- The shelf carries a sensor post and a plastic deck on a driverless truck.
- Datum: front face of an upright steel bulkhead 6 mm thick, the truck's centre line, the shelf's top face. Distances run forward.
- Behind the bulkhead stand two mast rails, their flanges 280 to 325 mm off centre.
- Post foot: four M10 screws at 26 and 92, ±112; cable opening 44 long, 110 wide, centred at 52.
- Deck: four M6 pillars at 49 and 129, ±160.
- On each side a 15 mm square bar lies on top. It needs support from (45, 256) out to (78, 269).
- Electrical gear starts 19 below the top face, so nobody can hold a nut there.
- Load: about 25 kg, and a 300 N push 717 above the shelf.
- Dry, indoors; 300 a year.

A push of 300 N at 717 mm puts 215 N·m into the shelf, and the bulkhead alone is thin. I therefore make the rear edge 650 mm wide, so that its ends lie in front of the mast rails' flanges.

At 10 mm thick the root has 650 × 10² / 6 = 10.8 cm³, which gives 20 MPa. If only the 224 mm between the post's screws worked, it would be 58 MPa. Mild steel S235 is enough.

The plate is laser cut and welded to the bulkhead. Since no nut can be held below, the M10 and M6 holes are tapped; 10 mm gives the M10 one full diameter of thread.

The front edge lies 149 mm out, 20 mm beyond the last pillars. From there the sides slant outward almost to the rear corners, which supports the two square bars without a full rectangle of plate. The cable opening matches the post's, with 12 mm corners.

The part in FreeCAD (millimetres):

```python
"""Top shelf. Carries the post, and reaches across to both rails.

x runs rearward, with the bulkhead's front face at x = 334; y = 0 is the truck's centre line.
The underside lies at z = 0 and the top face at z = 10.
"""

import FreeCAD as App
import Part
from FreeCAD import Vector

SIDES = (-1, 1)  # the truck's left, its right
DECK_SCREWS = [(x, s * 160) for x in (205, 285) for s in SIDES]
POST_SCREWS = [(x, s * 112) for x in (242, 308) for s in SIDES]
BULKHEAD_X = 334
TOP_T = 10
TOP_WAY = (282, 44, 110)
OUTER_Y = 325


def upright_edges(shape):
    return [e for e in shape.Edges if e.BoundBox.ZLength > TOP_T / 2]


def holes(d, points):
    return [Part.makeCylinder(d / 2, TOP_T + 2, Vector(x, y, -1)) for x, y in points]


half = [(185, 185), (BULKHEAD_X - 30, OUTER_Y), (BULKHEAD_X, OUTER_Y)]
corners = [Vector(x, y, 0) for x, y in half] + [Vector(x, -y, 0) for x, y in reversed(half)]
shelf = Part.Face(Part.makePolygon(corners + corners[:1])).extrude(Vector(0, 0, TOP_T))
# the corners against the bulkhead stay sharp
shelf = shelf.makeFillet(15, [e for e in upright_edges(shelf) if e.CenterOfMass.x < BULKHEAD_X - 1])

x, wide, high = TOP_WAY
window = Part.makeBox(wide, high, TOP_T + 2, Vector(x - wide / 2, -high / 2, -1))
window = window.makeFillet(12, upright_edges(window))

shelf = shelf.cut([window] + holes(10, POST_SCREWS) + holes(6, DECK_SCREWS))

result = shelf
Part.show(result)
```
